- Keeps a strapped 0.25 kg battery from sliding on a quadcopter's top plate, through 9 g manoeuvres and crashes.
- Datum: middle of the flight boards; x right, y toward the tail.
- The plate below is 24 mm wide, and 26.4 mm at y = 17.5 to 23.5. X-shaped webs cross it between y = -13 and 45, with windows between them.
- Screw heads, 3.8 mm across and 2 mm high, stand on the plate at (±10, 20.5). The battery must not touch them.
- More heads stand at (±10, -37.5) and (±8, 63.5).
- It has to stay on the plate when the battery is taken off.
- 400 a year.

A battery needs grip and a bed higher than the screw heads. Rubber sheet 3 mm thick gives both, as it stands 1 mm above the 2 mm heads. Two 4 mm holes let the middle heads through. The pad ends before the front and rear ones.

A laser cuts it from self-adhesive sheet, so no die is needed. The same laser first engraves a diamond tread, with grooves 0.2 mm wide and 0.3 mm deep at a pitch of 1.5 mm.

The pad is about 70 mm long and follows the plate's edge. Its windows repeat those between the plate's webs, since rubber over an opening would add weight and have nothing to stick to. V-shaped notches at both ends continue that pattern.

CAD program (CadQuery, mm):

```python
"""Battery pad. Self-adhesive rubber with a diamond tread."""

import math
import cadquery as cq

MIDDLE_POST = (10, 20.5)
WEB_TRIANGLES = [[(0, 8.6), (7, 18.8)], [(6.6, 22.2), (0, 31.4)]]
WEB_SIDE_WINDOWS = [[(7.9, -13.2), (7.9, 14), (3.5, 6.6), (3.5, -5.2)], [(8, 25), (8, 45), (3.5, 37.5), (3.5, 33)]]
GRIP_T = 3
GRIP = [(0, -8.2, 1), (8.2, -17.8, 2.5), (12, -16.6, 2), (12, 14, 5), (13.3, 17.5, 4), (13.3, 23.5, 4), (12, 27, 5), (12, 51.4, 2), (8.6, 52.6, 2.5), (0, 39.2, 1)]
GRIP_CORNER_R = 0.5
GRIP_HOLE_D = 4  # round the heads of the middle screws
TREAD_PITCH, TREAD_ANGLE = 1.5, 55  # diamond tread
TREAD_W, TREAD_DEPTH = 0.2, 0.3


def outline(corners):
    """A closed wire through corners (x, y, radius)."""
    wire = cq.Workplane("XY")
    for i, (x, y, radius) in enumerate(corners):
        corner = cq.Vector(x, y)
        back = (cq.Vector(*corners[i - 1][:2]) - corner).normalized()
        ahead = (cq.Vector(*corners[(i + 1) % len(corners)][:2]) - corner).normalized()
        inward = (back + ahead).normalized()
        half_angle = back.getAngle(ahead) / 2
        setback = radius / math.tan(half_angle)
        start, end = corner + back * setback, corner + ahead * setback
        middle = corner + inward * (radius / math.sin(half_angle) - radius)
        wire = wire.lineTo(start.x, start.y) if i else wire.moveTo(start.x, start.y)
        wire = wire.threePointArc((middle.x, middle.y), (end.x, end.y))
    return wire.close()


def both_sides(half):
    """The corners of a right half, and their mirror images on the left."""
    return half + [(-x, y, r) for x, y, r in reversed(half) if x]


def with_radius(points, radius):
    return [(x, y, radius) for x, y in points]


def pair(x, y):
    return [(x, y), (-x, y)]


def web_windows(radius):
    """The windows between the X-shaped webs of top plate and battery pad."""
    triangles = [both_sides(with_radius(t, radius)) for t in WEB_TRIANGLES]
    sides = [[(side * x, y, radius) for x, y in w] for w in WEB_SIDE_WINDOWS for side in (1, -1)]
    return [outline(corners) for corners in triangles + sides]


def tread_grooves(lean):
    """One of the two crossing sets of grooves (lean 1 or -1), each from one side of the pad to the other."""
    x = max(c[0] for c in GRIP) + 1
    angle = math.radians(TREAD_ANGLE)
    rise, step = x * math.tan(angle), TREAD_PITCH / math.cos(angle)
    count = int((MIDDLE_POST[1] - min(c[1] for c in GRIP) + rise) / step)
    # x runs along the grooves
    plane = cq.Plane(
        origin=(0, MIDDLE_POST[1], GRIP_T),
        xDir=(math.cos(angle), lean * math.sin(angle), 0),
        normal=(0, 0, 1),
    )
    centres = [(lean * k * step * math.sin(angle), k * TREAD_PITCH) for k in range(-count, count + 1)]
    return (
        cq.Workplane(plane)
        .pushPoints(centres)
        .rect(2 * x / math.cos(angle), TREAD_W)
        .extrude(TREAD_DEPTH, both=True)
    )


pad = outline(both_sides(GRIP)).extrude(GRIP_T)
for window in web_windows(GRIP_CORNER_R):
    pad = pad.cut(window.extrude(GRIP_T))
pad = pad.cut(cq.Workplane("XY").pushPoints(pair(*MIDDLE_POST)).circle(GRIP_HOLE_D / 2).extrude(GRIP_T))
for lean in (1, -1):
    pad = pad.cut(tread_grooves(lean))

result = pad
```
